An inertial sensor on a rover's moving sonar head sits in a small open-topped housing that needs a lid, ten a year, for dry outdoor use. The housing is 78 x 46 mm outside with 4 mm corner radii, 21 mm high, and its opening is 56 x 37 mm, centred. Holes for M3 run down through it 33 mm to either side of the middle, into threads 8 mm deep directly beneath, and the 30 mm screws we stock for them must hold lid and housing together; there is no other load.

The screws decide the thickness. With 21 mm of housing and a 2 mm lid, a 30 mm screw reaches 7 mm into the 8 mm thread, so it holds well and doesn't bottom. A lid under 1 mm would let it strike the end of the thread.

The outline repeats the housing's, 78 x 46 mm with 4 mm corners, so the edges run flush. The lid rests on 11 mm of material at each end, where the screws pass through 3.4 mm holes, and on 4.5 mm along the sides. Nothing bends it there.

It is printed in PA12, because it is light on a balanced head and needs no tool for ten a year. The top has a shallow recess, 52 x 20 mm and 0.6 mm deep, which leaves 1.4 mm over the opening.

CAD program (build123d, mm):

```python
"""Sensor lid. z = 0 is 12 mm below the top of the carriage that the 21 mm housing stands on, so the lid's underside is at z = 33; its middle is at x = 0, y = 11."""

from build123d import *

SIDES = (-1, 1)
DOWN = (Align.CENTER, Align.CENTER, Align.MAX)
CLEAR = {2.5: 2.9, 3: 3.4, 4: 4.5, 5: 5.5, 6: 6.6, 8: 9}
SHEET = 2
CARRIAGE_H = 24
IMU_BOX, IMU_Y = (78, 46, 21), 11
IMU_LID_SCREWS = [Pos(side * 33, IMU_Y, CARRIAGE_H / 2 + IMU_BOX[2] + SHEET) for side in SIDES]


def holes(places, d, depth, start=0):
    with Locations(*[place * Pos(0, 0, -start) for place in places]):
        Cylinder(d / 2, depth, align=DOWN, mode=Mode.SUBTRACT)


def block(size, radius, z=0, centre=(0, 0), mode=Mode.ADD, plane=Plane.XY):
    with BuildSketch(plane.offset(z)) as sketch:
        with Locations(centre):
            RectangleRounded(size[0], size[1], radius)
    extrude(sketch.sketch, size[2], mode=mode)


top = CARRIAGE_H / 2 + IMU_BOX[2]
with BuildPart() as lid:
    block((*IMU_BOX[:2], SHEET), 4, top, (0, IMU_Y))
    block((52, 20, 1), 2, top + SHEET - 0.6, (0, IMU_Y), Mode.SUBTRACT)
    holes(IMU_LID_SCREWS, CLEAR[3], SHEET)

result = lid.part
```
